A prealigner's lift raises 300 mm wafers 12.5 mm off the chuck on this part, and a robot blade fetches them.

- Datum: wafer's centre; the blade enters from +y; mm.
- Blade: 100 wide, reaching y = -30 at this part's height.
- Chuck: 50 across, at the datum.
- Three plastic pads on a radius of about 74.5: 3.9 across, 7 long, foot 5 x 1 level with this part's underside. Keepers, 6.5 x 15 with M2 screws 9 apart, hold two from below; the lift plate holds the third.
- Lift plate, below: x = ±18, y = -82.5 to -53.5; M3 threads at (±13, -72.5) and (0, -58).
- Front edge at y = -82.5, with a strip on M2.5 screws at x = ±11.5.
- Wafer: 128 g, up to 4 off centre; 2 clear beside the pads.
- An arm may catch with 80 N.
- 300 a year.

The blade reaches past the wafer's centre, so the fork is a U open toward it. The throat is 139 mm wide and ends at y = -42.5. That leaves 17.5 mm to the chuck and, with 35 mm corner radii, 7.7 mm to the blade's corners.

Two pads stand on the arms at (±74, 10), the third at (0, -74.5). A wafer 4 mm off centre still has its weight 6 mm inside the pair on the arms.

The arms are 8.5 mm wide, which leaves at least 1.4 mm beside the pads' 5.2 mm seats. The fork is 5 mm thick. With 80 N on one tip, the worst section is 35.5 mm behind it and 9.8 mm wide: 80 x 35.5 / (9.8 x 5² / 6) = 70 MPa, well within 6061-T6. Both sides are milled flat to keep the pads level.

The 7 mm pads stand 2 mm above the arms, as asked; a fork 5.5 mm thick would miss that by 0.5 mm. The front strip reaches 3.1 mm above its screws, which sit at half the fork's thickness, so it would stand 0.6 mm above the fork and leave the wafer only 1.4 mm. The strip's designer is asked to cut its top edge 0.6 mm lower, level with the fork. Wafers rise 12.5 mm off the chuck, and the lowered pads end 2.5 mm below a wafer that lies on it.

CAD program (OpenSCAD, mm):

```openscad
// Fork.

$fn = 96;

eps = 0.01;

// rotations that turn +z to the way a face looks
UP = [0, 0, 0];
DOWN = [180, 0, 0];
FRONT = [90, 0, 0];
BOTH = [-1, 1];
PITCH = [[2, 0.4], [2.5, 0.45]];
CLEAR = 3.4;  // M3
SUNK = 6;
AXIS = [-49.5, 45];
LIFT = [AXIS[0], -18];
FORK_T = 5;  // the 7 mm pads stand 2 above it
FORK_W = 156;
FORK_R = 32;
// y from the wafer's centre: front edge, tips and end of the throat
FORK_FRONT = -82.5;
FORK_TIP = 18.5;
FORK_THROAT = -42.5;
FORK_ARM = 8.5;
THROAT_R = 35;
TIP_CHAMFER = 1.5;
TOP_CHAMFER = 0.3;
PAD_R = 74.5;
PAD_SIDE = [74, 10];
PAD_D = 4;
PADS = [[-PAD_SIDE[0], PAD_SIDE[1]], PAD_SIDE, [0, -PAD_R]];
PAD_SEAT = PAD_D + 1.2;
PAD_SEAT_DEPTH = 1.2;
STRIP_THREAD = 4.7;
FORK_SUNK = 3.2;
KEEPER_SCREWS = [for (s = BOTH) [0, s * 4.5]];
STRIP_SCREW = 11.5;
FORK_SCREWS = [[-13, -9.5], [13, -9.5], [0, 5]];

// Plan points round a centre, at a height.
function level(points, z, about = [0, 0]) =
    [for (p = points) [about[0] + p[0], about[1] + p[1], z]];

// Holes into a face that looks along way.
module drill(points, way, diameter, depth) {
    for (p = points)
        translate(p)
            rotate(way)
                translate([0, 0, -depth])
                    cylinder(d = diameter, h = depth + eps);
}

// Blind threads, drilled two pitches deeper.
module tap(points, way, size, depth) {
    pitch = lookup(size, PITCH);
    drill(points, way, size - pitch, depth + 2 * pitch);
    drill(points, way, size, depth);
}

module counterbore(points, way, sunk, depth) {
    drill(points, way, CLEAR, depth);
    drill(points, way, SUNK, sunk);
}

// Outer contour, without the throat.
module outline() {
    w = FORK_W / 2;
    hull() {
        for (s = BOTH)
            translate([s * (w - FORK_R), FORK_FRONT + FORK_R])
                circle(FORK_R, $fn = 192);
        polygon([
            [-w, 0], [w, 0],
            [w, FORK_TIP - TIP_CHAMFER], [w - TIP_CHAMFER, FORK_TIP],
            [-w + TIP_CHAMFER, FORK_TIP], [-w, FORK_TIP - TIP_CHAMFER]
        ]);
    }
}

// Opening between the arms, open past the tips.
module throat() {
    w = FORK_W / 2 - FORK_ARM;
    hull() {
        for (s = BOTH)
            translate([s * (w - THROAT_R), FORK_THROAT + THROAT_R])
                circle(THROAT_R, $fn = 192);
        translate([-w, 0])
            square([2 * w, FORK_TIP + 1]);
    }
}

// 45 degree flare that chamfers the inner corners of the tips.
module tip_flare() {
    low = FORK_W / 2 - FORK_ARM - (FORK_TIP - TIP_CHAMFER);
    high = low + FORK_TIP + 1;
    polygon([[-low, 0], [low, 0], [high, FORK_TIP + 1], [-high, FORK_TIP + 1]]);
}

// Cutter for a convex opening: straight walls, and a chamfer at the top face.
module opening() {
    translate([0, 0, -1])
        linear_extrude(FORK_T + 2)
            children();
    hull() {
        translate([0, 0, FORK_T - TOP_CHAMFER])
            linear_extrude(eps)
                children();
        translate([0, 0, FORK_T])
            linear_extrude(eps)
                offset(delta = TOP_CHAMFER)
                    children();
    }
}

module blank() {
    difference() {
        hull() {
            linear_extrude(FORK_T - TOP_CHAMFER)
                outline();
            translate([0, 0, FORK_T - eps])
                linear_extrude(eps)
                    offset(delta = -TOP_CHAMFER)
                        outline();
        }
        opening() throat();
        opening() tip_flare();
    }
}

module fork() {
    difference() {
        blank();
        drill(level(PADS, 0), DOWN, PAD_D, FORK_T + eps);
        drill(level(PADS, 0), DOWN, PAD_SEAT, PAD_SEAT_DEPTH);
        for (pad = [PADS[0], PADS[1]])
            tap(level(KEEPER_SCREWS, 0, pad), DOWN, 2, 3.2);
        tap([for (s = BOTH) [s * STRIP_SCREW, FORK_FRONT, FORK_T / 2]], FRONT, 2.5, STRIP_THREAD);
        counterbore(level(FORK_SCREWS, FORK_T, [0, LIFT[1] - AXIS[1]]), UP, FORK_SUNK, FORK_T + eps);
    }
}

fork();
```
